In a small planetary gearbox for a screwdriver, this part collects the torque of three planets and gives it to the output shaft. Datum: the shaft's shoulder, z = 0.

- Shaft end: 6.9 mm round with two flats 4.9 mm apart, 5.5 mm long.
- Planets: 8 mm wide, turning on 3 mm hardened dowel pins, 12 mm long, at radius 7 mm and 120° apart. Their lower faces run at z = 6.1. The pins must stay below z = 14.5.
- The ring gear around it is 21 mm across its tooth tips. A fixed face lies at z = 0 from radius 8 outward.
- Load: 0.4 N m at the shaft; 19 N on each pin, 4.1 mm above the carrier, and three times that if one planet takes all.
- Axial thrust on the shaft must not reach the gears.
- It runs in grease at up to 1,200 rpm, both ways.
- 1,500 a year.

Keeping thrust out of the gears means the part must not be fixed along the shaft. I give it a broached hole, 7 mm round and 5 mm across flats, with 0.1 mm of play. It turns with the shaft and floats on it. The torque puts about 400 / 4.9 = 82 N near one edge of each flat, which heat-treated 42CrMo4 bears easily.

The form is a turned 20 mm disc, 4 mm thick, on a 10 mm hub. The hub lifts the disc 2 mm off the fixed face, and the disc clears the ring gear by 0.5 mm all round.

The pins are pressed into reamed 2.98 mm holes, about 0.025 mm tight, through the disc's full thickness. One pin carrying all 57 N bends to 57 x 4.1 / 2.65 = 88 MPa, so a second plate on the far side isn't needed. Outside each hole 1.5 mm of metal remains. A cone at the hub's mouth guides the shaft's flats in.

The model, in CadQuery:

```python
"""Carrier."""

import math
import cadquery as cq

LEAD = 0.3  # lead-in chamfer
DRIVE_D = 7
DRIVE_FLATS = 5
ORBIT = 7
PLANET_ANGLES = (0, 120, 240)
PIN_SEAT = 2.98
CARRIER_D, CARRIER_T, CARRIER_HUB, CARRIER_L, FLATS_LEAD = 20, 4, 10, 6, 0.8


def polar(r, angle):
    return r * math.cos(math.radians(angle)), r * math.sin(math.radians(angle))


PLANETS = [polar(ORBIT, a) for a in PLANET_ANGLES]


def drive_prism():
    flats = cq.Workplane("XY").rect(2 * DRIVE_D, DRIVE_FLATS).extrude(CARRIER_L)
    return cq.Workplane("XY").circle(DRIVE_D / 2).extrude(CARRIER_L).intersect(flats)


hub = cq.Workplane("XY").circle(CARRIER_HUB / 2).extrude(CARRIER_L).faces("<Z").edges().chamfer(LEAD)
disc = (
    cq.Workplane("XY")
    .workplane(offset=CARRIER_L - CARRIER_T)
    .circle(CARRIER_D / 2)
    .extrude(CARRIER_T)
    .edges("%CIRCLE")
    .chamfer(LEAD)
)
flats_lead = cq.Solid.makeCone(DRIVE_FLATS / 2 + FLATS_LEAD, DRIVE_FLATS / 2 - FLATS_LEAD, 2 * FLATS_LEAD)

carrier = (
    disc.union(hub)
    .cut(drive_prism())
    .cut(cq.Workplane(obj=flats_lead))
    .faces(">Z")
    .workplane(origin=(0, 0, CARRIER_L))
    .pushPoints(PLANETS)
    .cskHole(PIN_SEAT, PIN_SEAT + 2 * LEAD, 90)
)

result = carrier
```
